Sensor cables run along the inside foot of a machine guard and must be covered against boots and trucks. Eleven lengths go into each cell, 440 a year.

Datum: the outside face of a guard panel, its middle, and the floor. Panels are 800 mm long and 80 mm deep, folded from 2 mm sheet and open towards the cell, with 796 mm between their side flanges. In each lower corner a steel block tops out 12 mm above the floor. An M12 anchor stands up through it, 370 mm left or right of the middle and 40 mm in from the outside. Its nut and washer, Ø23, go on last, with thread to spare. No further holes in the floor, please.

The cables are up to 12 mm thick, four at most, and lie on the concrete. Stay within 60 mm of the panel's inner edge and below 60 mm high, because people walk there when loading. Lengths must come off one at a time for a new cable.

The anchors are already there, so the duct uses them. A tab lies on the blocks at 12 mm, under the nuts, with two Ø13.5 holes at ±370. No other fixing is needed.

From the tab the sheet rises just inside the panel's edge, crosses at 45 mm and comes down to the floor, 130 mm from the guard's outside. That leaves about 46 x 43 mm for the cables, ample for four of 12 mm. The bottom stays open, so cables are laid first and covered afterwards.

Three folds in 1.5 mm DC01 make the whole section. Each length is 784 mm, which leaves 16 mm between neighbours on an 800 mm pitch, so any one lifts out alone.

The price of sharing the anchors is that a panel's nuts must come off to open its duct. It should be done one panel at a time.

The part in OpenSCAD (millimetres):

```openscad
// Cable duct. It lies on the shoes, the steel blocks in a panel's lower corners, under the anchors' nuts.

$fn = 96;
eps = 0.01;

M12_HOLE = 13.5;
PANEL_D = 80;
SKIN = 2;
BEND_R = 2;
PANEL_ANCHORS = [-370, 370];
SHOE_T = 10;
DUCT_W = 50;
DUCT_H = 45;
DUCT_L = 788;
DUCT_SHEET = 1.5;

SHOE_TOP = SKIN + SHOE_T;

inner = PANEL_D + 0.5;
outer = PANEL_D + DUCT_W;
flange_top = SHOE_TOP + DUCT_SHEET;
bend_out = BEND_R + DUCT_SHEET;

// Centres of the bends, in y and z
front_bend = [outer - bend_out, DUCT_H - bend_out];
back_bend = [inner + bend_out, DUCT_H - bend_out];
flange_bend = [inner - BEND_R, flange_top + BEND_R];

// Points of a quarter turn that starts at angle a; turn: 1 is counterclockwise, -1 clockwise.
function bend(centre, r, a, turn) =
    let (n = $fn / 4)
    [for (i = [0:n]) centre + r * [cos(a + turn * 90 * i / n), sin(a + turn * 90 * i / n)]];

// The section of the bent sheet; points are y and z.
module strip() {
    polygon(concat(
        [[outer, 0]],
        bend(front_bend, bend_out, 0, 1),
        bend(back_bend, bend_out, 90, 1),
        bend(flange_bend, BEND_R, 0, -1),
        [[20, flange_top], [20, SHOE_TOP]],
        bend(flange_bend, bend_out, -90, 1),
        bend(back_bend, BEND_R, 180, -1),
        bend(front_bend, BEND_R, 90, -1),
        [[outer - DUCT_SHEET, 0]]
    ));
}

module duct() {
    difference() {
        rotate([90, 0, 90])
            linear_extrude(height = DUCT_L - 4, center = true)
                strip();
        for (x = PANEL_ANCHORS)
            translate([x, PANEL_D / 2, SHOE_TOP - eps])
                cylinder(d = M12_HOLE, h = DUCT_SHEET + 2 * eps);
    }
}

duct();
```
